We need 3,000 covers a year to shut the connector room at the back of a servo motor against dust and splashes (IP54). Distances are in mm from the housing's rim and from the shaft axis.

- The rim is a barrel of about 83 radius with flat pads 84 from the axis. On one side a cable box reaches 123.
- M5 threads in the rim at (75, 41.5) and quarter turns.
- M8 screws sit deeper in the housing at (75.5, -46) and quarter turns, in channels 18 wide. A key must reach them from behind with the cover on.
- A sponge gasket, 1.5 thick, seals on the rim and must be squeezed to 1.0, no further.
- Inside, a socket bracket stands 25.5 beyond the rim.
- Room behind the rim: 60.
- It will be opened often, after paint and gasket have stuck.

The shape is all walls, channels and holes, and the sponge seals on an as-cast face. A pressure die casting in A380 therefore needs no machining, which pays back the die at 3,000 a year.

Walls are nominally 4 mm. The inside of the back lies 27.5 mm from the rim, 2 mm clear of the bracket. Pad faces have 3 degrees of draft, flanks 1 degree, and the back edge is well rounded.

The housing's four screw channels run on through the cover, so a key reaches the M8 heads. The M5 heads sit in notches, 13.5 mm from the rim. Round each screw a stop stands 1 mm proud of the cover's edge and meets the rim metal to metal, which sets the gasket's squeeze whatever the torque. The screw holes are cored with 2 degrees of draft, from 5.5 mm at the head. Three notches are there for prying the cover off. Each has a straight inner edge, 8 mm wide and 1.5 mm deep at the cover's edge, so that a screwdriver gets a hold. The round end of an 8 mm slot, as deep in the middle, would be only 6.2 mm wide at the pad's face, and a 5.5 mm blade would enter it by just 0.4 mm.

CAD program (CadQuery, mm):

```python
"""Rear cover.

z runs along the shaft and is counted from the motor's mounting face, x points toward the cable box.
The housing's rim lies at z = -199.5, and the cover reaches back from it toward -z.
"""

import math
import cadquery as cq

HALF = 85  # from the axis to a pad
BARREL_R = 83.5
PAD_SCREW_SIDE, PAD_PLAIN_SIDE = 53, 48  # each pad is wider toward its housing screw
EDGE_R = 4
DRAFT = 1  # outside of the castings
CORE_DRAFT = 2  # inside
RIM_Z = -199.5
BACK_Z = -231
SIDES = (0, 90, 180, 270)
SCREW_AT = (75.5, -46)  # M8 housing screw of the first pad
CLEAR = {4: 4.5, 5: 5.5, 6: 6.6, 8: 9, 10: 11}  # ISO 273, medium
BOX_X = 124
BOX_ROOT = 53
BOX_END = 41.5
BOX_Z = -161
CHANNEL_W, CHANNEL_Z = 18, -167
GASKET_SET = 1
STOP_D = 10
COVER_SCREW_AT = (75, 41.5)
COVER_Z = RIM_Z - GASKET_SET
COVER_WALL, COVER_DRAFT, COVER_R = 4, 3, 17
COVER_SEAT_Z, COVER_NOTCH_W = -213, 12
PRY_Y, PRY_W, PRY_H, PRY_DEPTH, PRY_R = -28, 8, 2.5, 1.5, 1


def tan(angle):
    return math.tan(math.radians(angle))


def turn(point, angle):
    c, s = math.cos(math.radians(angle)), math.sin(math.radians(angle))
    return point[0] * c - point[1] * s, point[0] * s + point[1] * c


def pinwheel(point):
    return [turn(point, a) for a in SIDES]


def half_section(points):
    """A closed outline of (diameter, z), to revolve about z."""
    return cq.Workplane("XZ").polyline([(d / 2, z) for d, z in points]).close()


def loft(sections, ruled=False):
    """A solid through outlines, each given with its z."""
    return cq.Workplane(obj=cq.Solid.makeLoft([wire.moved(cq.Location((0, 0, z))) for wire, z in sections], ruled))


def box_corners(inset=0.0, side=0.0):
    slope = (BOX_ROOT - BOX_END) / (BOX_X - HALF)
    half = [(HALF, BOX_ROOT - side), (BOX_X - inset, BOX_END + slope * inset - side)]
    return [(x, -y) for x, y in half] + half[::-1]


def rounding(before, corner, after):
    """Where the fillet of a corner starts and ends."""
    ways = [math.atan2(p[1] - corner[1], p[0] - corner[0]) for p in (before, after)]
    reach = EDGE_R / abs(math.tan((ways[1] - ways[0]) / 2))
    return [(corner[0] + reach * math.cos(a), corner[1] + reach * math.sin(a)) for a in ways]


def body_outline(inset=0.0, side=0.0):
    """Barrel, pads and cable box. The pads' faces lie inset further in, their flanks side, the barrel between."""
    radius = BARREL_R - (inset + side) / 2

    def blend(y):  # where the fillet between a flank at y and the barrel ends, on the one and on the other
        across = y + math.copysign(EDGE_R, y)
        x = math.sqrt((radius + EDGE_R) ** 2 - across**2)
        return (x, y), (x * radius / (radius + EDGE_R), across * radius / (radius + EDGE_R))

    pad = [(HALF - inset, side - PAD_SCREW_SIDE), (HALF - inset, PAD_PLAIN_SIDE - side)]
    lobes = [pad if a else box_corners(inset, side) for a in SIDES]
    runs = [[turn(p, a) for p in (*blend(lobe[0][1])[::-1], *lobe, *blend(lobe[-1][1]))] for a, lobe in zip(SIDES, lobes)]
    outline = cq.Workplane("XY").moveTo(*runs[0][0])
    for run, following in zip(runs, runs[1:] + runs):
        outline = outline.radiusArc(run[1], EDGE_R)
        for before, corner, after in zip(run[1:], run[2:-2], run[3:]):
            start, end = rounding(before, corner, after)
            outline = outline.lineTo(*start).radiusArc(end, -EDGE_R)
        outline = outline.lineTo(*run[-2]).radiusArc(run[-1], EDGE_R).radiusArc(following[0], -radius)
    return outline.close().val()


def at(spot, way):
    """A workplane on spot, with its x toward the angle way."""
    return cq.Workplane(cq.Plane(origin=(*spot, 0), xDir=(*turn((1, 0), way), 0), normal=(0, 0, 1)))


def slot_outline(spot, width, way, reach=40):
    """A slot with a round end at spot, open toward the angle way."""
    return at(spot, way).center(reach / 2, 0).slot2D(reach + width, width).val()


def corner_outline(spot, width, way, reach=40):
    """A corner cut away round spot, open toward the angle way and a quarter turn on."""
    return at(spot, way).center(reach / 2, reach / 2).rect(reach, reach).offset2D(width / 2).val()


def channel_outlines(grow=0.0):
    """Room for the rear housing's screws and their key. The one beside the cable box opens to one side only."""
    width = CHANNEL_W + 2 * grow
    return [slot_outline(SCREW_AT, width, -90)] + [corner_outline(turn(SCREW_AT, a), width, a - 90) for a in SIDES[1:]]


def notch_outlines(grow=0.0):
    """Room for the heads of the cover's screws."""
    width = COVER_NOTCH_W + 2 * grow
    return [slot_outline(COVER_SCREW_AT, width, 90)] + [corner_outline(turn(COVER_SCREW_AT, a), width, a) for a in SIDES[1:]]


def pry_outline(spot, way, grow=0.0):
    """Room for a screwdriver's blade, centred on spot. Its inner edge is straight over PRY_W, between round corners."""
    return at(spot, way).rect(PRY_W - 2 * PRY_R, PRY_W).offset2D(PRY_R + grow).val()


RIM_INSET = (BOX_Z - RIM_Z) * tan(DRAFT)  # what the rear housing has lost to its draft at the rim


def cover_body(wall=0.0, start=COVER_Z):
    """The cover's skin or, with a wall, the room in it: drafted sides that round off into the flat back."""
    radius, knee_z = COVER_R - wall, BACK_Z + COVER_R
    inset = lambda z: RIM_INSET + wall + (COVER_Z - z) * tan(COVER_DRAFT)
    flanks = lambda z: RIM_INSET + wall + (COVER_Z - z) * tan(DRAFT)
    bends = [(knee_z - radius * math.sin(a) / math.sin(1.3), radius * (1 - math.cos(a))) for a in (k * 1.3 / 4 for k in range(5))]
    skin = loft([(body_outline(inset(z), flanks(z)), z) for z in (start, knee_z)], ruled=True)
    skin = skin.union(loft([(body_outline(inset(z) + more, flanks(z) + more / 2.5), z) for z, more in bends]))

    end_z = BACK_Z - 1
    top_z = COVER_Z + 2
    grow = (CHANNEL_Z - COVER_Z) * tan(DRAFT) + wall - 2 * tan(DRAFT)
    wider = grow + (top_z - end_z) * tan(DRAFT)
    for narrow, wide in zip(channel_outlines(grow), channel_outlines(wider)):
        skin = skin.cut(loft([(narrow, top_z), (wide, end_z)], ruled=True))

    seat_z = top_z if wall else COVER_SEAT_Z
    grow = wall * 0.75
    wider = grow + (seat_z - end_z) * tan(CORE_DRAFT)
    for narrow, wide in zip(notch_outlines(grow), notch_outlines(wider)):
        notch = loft([(narrow, seat_z), (wide, end_z)], ruled=True)
        skin = skin.cut(notch.faces(">Z").edges().fillet(0.8))
    return skin


stop = half_section([(0, COVER_Z), (STOP_D - 0.4, COVER_Z), (STOP_D - 0.6, RIM_Z), (0, RIM_Z)]).revolve(360, (0, 0, 0), (0, 1, 0))
hole = half_section(
    [(0, COVER_SEAT_Z), (CLEAR[5], COVER_SEAT_Z), (CLEAR[5] + 2 * (RIM_Z - COVER_SEAT_Z) * tan(CORE_DRAFT), RIM_Z), (0, RIM_Z)]
).revolve(360, (0, 0, 0), (0, 1, 0))

cover = cover_body().cut(cover_body(COVER_WALL, COVER_Z + 1))
for x, y in pinwheel(COVER_SCREW_AT):  # stops that set the gasket's squeeze, and cored holes
    cover = cover.union(stop.translate((x, y, 0))).cut(hole.translate((x, y, 0)))
for a in SIDES[1:]:  # notches for prying it off
    spot = turn((HALF - RIM_INSET - PRY_DEPTH + PRY_W / 2, PRY_Y), a)
    notch = loft([(pry_outline(spot, a), COVER_Z), (pry_outline(spot, a, -PRY_H * tan(6)), COVER_Z - PRY_H)], ruled=True)
    cover = cover.cut(notch.faces("<Z").edges().fillet(0.5))

result = cover
```
